A robot turns on a gearbox whose output stands still, and this piece joins that output to the robot's base. Take the base's top face as z = 0: it is 343 mm across, with a 200 mm centring bore and twelve M10 threads on a 312 mm circle. The output's end face lies at z = 20; it is 135 mm across, with eight M12 threads on a 98 mm circle, and its screws are reached from below. Cables pass through the middle in a 44 mm bush. Oil must drain from a port in the output, 57 mm from the axis on the +y side, to a plug reached from outside; flange sealant closes the joint round the port. A 5 mm gauge blade checks zero on that side, about 130 mm out. The housing turns above z = 34. The joint carries 2,100 Nm of torque and as much tipping moment; 1,500 a year.

The piece has to centre two parts on each other and carry 2,100 Nm by friction. Eight M12 screws at about 40 kN give 8 × 40,000 × 0.15 × 0.049 = 2,350 Nm, and the twelve on the wider circle give far more.

I make it a solid disc of cast iron, 340 mm across. It is stiff against tipping, and sand casting forms the disc, the centre hole and the drain rib together. A 4 mm spigot of 199.92 mm enters the base, and a 4 mm recess takes the output. The top rises to 24 mm round the recess and falls to 14 mm under the rim screws.

The drain runs down a short well and out through a radial 8.5 mm hole. A rib 28 mm wide gives that hole its wall, takes the M10 plug and carries the gauge notch. At 23 mm high it stays clear of the turning housing. It ends level with the plug's seat, 155 mm from the axis: run on another 11 mm towards the rim, it would leave a roof only 1 mm thick over the 20 mm counterbore, too thin for rough cast iron. So the rib is cast 6 mm longer than the seat and milled off there, down to the top of the disc.

CAD program (OpenSCAD, mm):

```openscad
// Centring flange.

$fn = 96;
eps = 0.01;

DRAFT = 2;
STOCK = 3;
PILOT_PLAY = 0.12;
CLEAR_10 = 11;
CLEAR_12 = 13.5;

// Large gearbox
HUB = 135;
HUB_CIRCLE = 98;

HUB_RECESS = 4;
OUTPUT_OIL_R = 57;
CENTRING_TOP = 140;
BASE_TOP = 120;
CENTRING_PILOT = 200;
CENTRING_SCREW_CIRCLE = 312;
CENTRING_H = CENTRING_TOP - BASE_TOP;
CENTRING_RIM = 14;
CENTRING_SPIGOT = 4;
DRAIN_1 = [0, 155, 12];  // axis 1 drains through the gearbox's output and a rib of the flange
DRAIN_RIB_H = 23;

hub = CENTRING_H + HUB_RECESS + STOCK;

// The arc that rounds corner p between its neighbours a and b, anticlockwise.
function rounded(a, p, b, radius, steps = 16) =
    let (u = (a - p) / norm(a - p),
         v = (b - p) / norm(b - p),
         half = acos(u * v) / 2,
         leg = radius / tan(half),
         c = p + (u + v) / norm(u + v) * radius / sin(half),
         from = p + u * leg - c,
         to = p + v * leg - c,
         a0 = atan2(from[1], from[0]),
         a1 = atan2(to[1], to[0]))
    [for (k = [0:steps]) let (t = a0 + (a1 - a0) * k / steps) c + radius * [cos(t), sin(t)]];

module circle_of(count, diameter, first = 0) {
    for (k = [0:count - 1])
        rotate(first + 360 * k / count) translate([diameter / 2, 0, 0]) children();
}

module oblong(u0, u1, v0, v1, radius) {
    translate([u0 + radius, v0 + radius])
        offset(r = radius) square([u1 - u0 - 2 * radius, v1 - v0 - 2 * radius]);
}

// A drilled hole, down from z = 0, with the drill's tip.
module drilled(d, depth, rise = 1) {
    rotate_extrude()
        polygon([[0, rise], [d / 2, rise], [d / 2, -depth], [0, -depth - d / 2 * tan(20)]]);
}

// A block that narrows upward; its top edge is rounded.
module drafted(u0, u1, v0, v1, radius, height, edge) {
    c = (height - edge) * tan(DRAFT) + edge / cos(DRAFT);
    hull()
        for (x = [u0 + radius, u1 - radius], y = [v0 + radius, v1 - radius])
            translate([x, y, 0]) rotate_extrude()
                polygon([
                    [0, 0], [radius, 0],
                    for (k = [0:16]) let (a = DRAFT + (90 - DRAFT) * k / 16)
                        [radius - c + edge * cos(a), height - edge + edge * sin(a)],
                    [0, height]
                ]);
}

module centring_flange_skin() {
    rotate_extrude($fn = 360)
        polygon(concat(
            [[27, -7], [103, -7], [104, -STOCK], [169.8, -STOCK], [170, 0]],
            rounded([170, 0], [169, 16], [140, 18], 4),
            [[140, 18], [94, 21], [90, hub], [28, hub], [26, 0]]));
    drafted(-14, 14, 80, 161, 5, DRAIN_RIB_H, 2);  // its rounded end is milled off
}

// The recess that centres a link on a gearbox's output, with the bolt holes.
module hub_cuts() {
    r = (HUB + PILOT_PLAY) / 2;
    lead = 0.8;
    translate([0, 0, CENTRING_H + HUB_RECESS]) {
        // hub face
        cylinder(r = 100, h = STOCK + 1, $fn = 360);
        // hub recess
        rotate_extrude($fn = 360)
            polygon([[0, -HUB_RECESS], [r, -HUB_RECESS], [r, -lead], [r + lead, 0], [r + lead, 1], [0, 1]]);
    }
    // hub screws
    translate([0, 0, CENTRING_H])
        circle_of(8, HUB_CIRCLE, 22.5) drilled(CLEAR_12, CENTRING_H + 9);
}

// An oil plug's seat, and the way to the oil.
module plug_cuts(depth, rise, tapped = 11) {
    cylinder(d = 20, h = rise);
    translate([0, 0, -tapped]) cylinder(d = 10, h = tapped + 1);
    drilled(8.5, depth);
}

// A notch on each side of a joint. A 5 mm gauge blade enters both when the axis stands at zero.
module sync_mark(radius, degrees, length = 16, depth = 2.5) {
    rotate(degrees) translate([0, 0, -depth])
        linear_extrude(depth + 1.5)
            oblong(radius - length / 2, radius + length / 2, -2.5, 2.5, 2.2);
}

module centring_cuts() {
    hub_cuts();
    translate([0, 0, CENTRING_RIM])
        circle_of(12, CENTRING_SCREW_CIRCLE, 15) {
            cylinder(d = 20, h = 8);                // screw seats
            drilled(CLEAR_10, CENTRING_RIM + 5);    // rim screws
        }
    // oil well
    translate([0, OUTPUT_OIL_R, CENTRING_H]) drilled(8.5, 11);
    translate([0, 0, DRAIN_RIB_H]) sync_mark(130, 90, 24);
    // spigot face
    translate([0, 0, -CENTRING_SPIGOT - STOCK - 1])
        cylinder(d = 220, h = STOCK + 1, $fn = 360);
    translate(DRAIN_1) rotate([90, 0, 180]) {
        plug_cuts(97, 16);
        // rib end: level with the plug's seat, so that no thin roof is left over it
        linear_extrude(16) oblong(-20, 20, 4.5, 20, 5);
    }
}

module centring_sole() {
    // sole round the spigot
    depth = CENTRING_SPIGOT + STOCK + 1;
    translate([0, 0, -depth])
        difference() {
            cylinder(d = 350, h = depth, $fn = 360);
            translate([0, 0, -eps])
                cylinder(d = CENTRING_PILOT - 0.08, h = depth + 2 * eps, $fn = 360);
        }
}

difference() {
    centring_flange_skin();
    centring_sole();
    centring_cuts();
}
```
